At the lower end of a landing leg's main strut, this piece joins a 20 mm aluminium tube to a pinned fork on the foot. Taking the pin's centre as datum, the tube's end stands 19 mm up the strut, and the 6 mm pin crosses a fork gap of 12 mm. The fork's floor lies 12.4 mm below the pin; its ears are 24 mm wide overall, reach 9 mm to each side of the pin and rise 8.7 mm above it. The strut leans 32 degrees from upright and turns about 3 degrees in the fork as the leg compresses. A landing pushes 3.3 kN along the strut. Four are needed a year.

Everything but the fork joint is round, so I turn the piece from 6061 bar and then mill two flats.

The socket is 26 mm outside, with a bore of 20.25 mm, 20 mm deep. The tube's end sits on 5 mm of solid floor, so the landing load passes by contact, and the adhesive only keeps the tube in.

The tongue is 11.8 mm thick, which leaves 0.1 mm a side in the fork. On the pin it sees 3,300 / (6 x 11.8) = 47 MPa.

Two lengths keep it free to turn. The flats end, and the wider round begins, 13 mm above the pin, while the ears' corners reach only 12.5 mm from it. The tongue's end reaches 11 mm from the pin, short of the floor at 12.4 mm. Neither touches as the strut turns.

The part in CadQuery (millimetres):

```python
"""Foot socket. z runs up the strut from the underside of the 26 mm round, 14 mm above the pin's centre; the pin lies along x."""

import cadquery as cq

MAIN_TUBE_D = 20
SOCKET_D, SOCKET_L, SOCKET_DEPTH = 26, 25, 20
TONGUE_D, TONGUE_T, TONGUE_L, TONGUE_NOSE, TONGUE_ROOT = 16, 11.8, 14, 8, 1
SOCKET_PLAY = 0.25
EDGE = 0.5
SIDES = (1, -1)
TONGUE_HOLE_D = 6.1

# The half section of the stepped round piece, with chamfered edges
start = -TONGUE_L - TONGUE_NOSE
points = [
    (0, start),
    (TONGUE_D / 2 - EDGE, start),
    (TONGUE_D / 2, start + EDGE),
    (TONGUE_D / 2, 0),
    (SOCKET_D / 2 - EDGE, 0),
    (SOCKET_D / 2, EDGE),
    (SOCKET_D / 2, SOCKET_L - EDGE),
    (SOCKET_D / 2 - EDGE, SOCKET_L),
    (0, SOCKET_L),
]
part = cq.Workplane("XZ").polyline(points).close().revolve(360, (0, 0), (0, 1))

# Bore for the main tube
part = part.cut(
    cq.Workplane("XY", origin=(0, 0, SOCKET_L - SOCKET_DEPTH))
    .circle((MAIN_TUBE_D + SOCKET_PLAY) / 2)
    .extrude(SOCKET_DEPTH)
)

# Flats of the tongue
part = part.cut(
    cq.Workplane("XY", origin=(0, 0, -TONGUE_ROOT))
    .pushPoints([(s * (TONGUE_T + TONGUE_D) / 2, 0) for s in SIDES])
    .rect(TONGUE_D, TONGUE_D)
    .extrude(-(TONGUE_L + TONGUE_NOSE))
)

# Pin hole through the tongue
part = part.cut(
    cq.Workplane("YZ", origin=(0, 0, -TONGUE_L))
    .circle(TONGUE_HOLE_D / 2)
    .extrude(TONGUE_T, both=True)
)

result = part
```
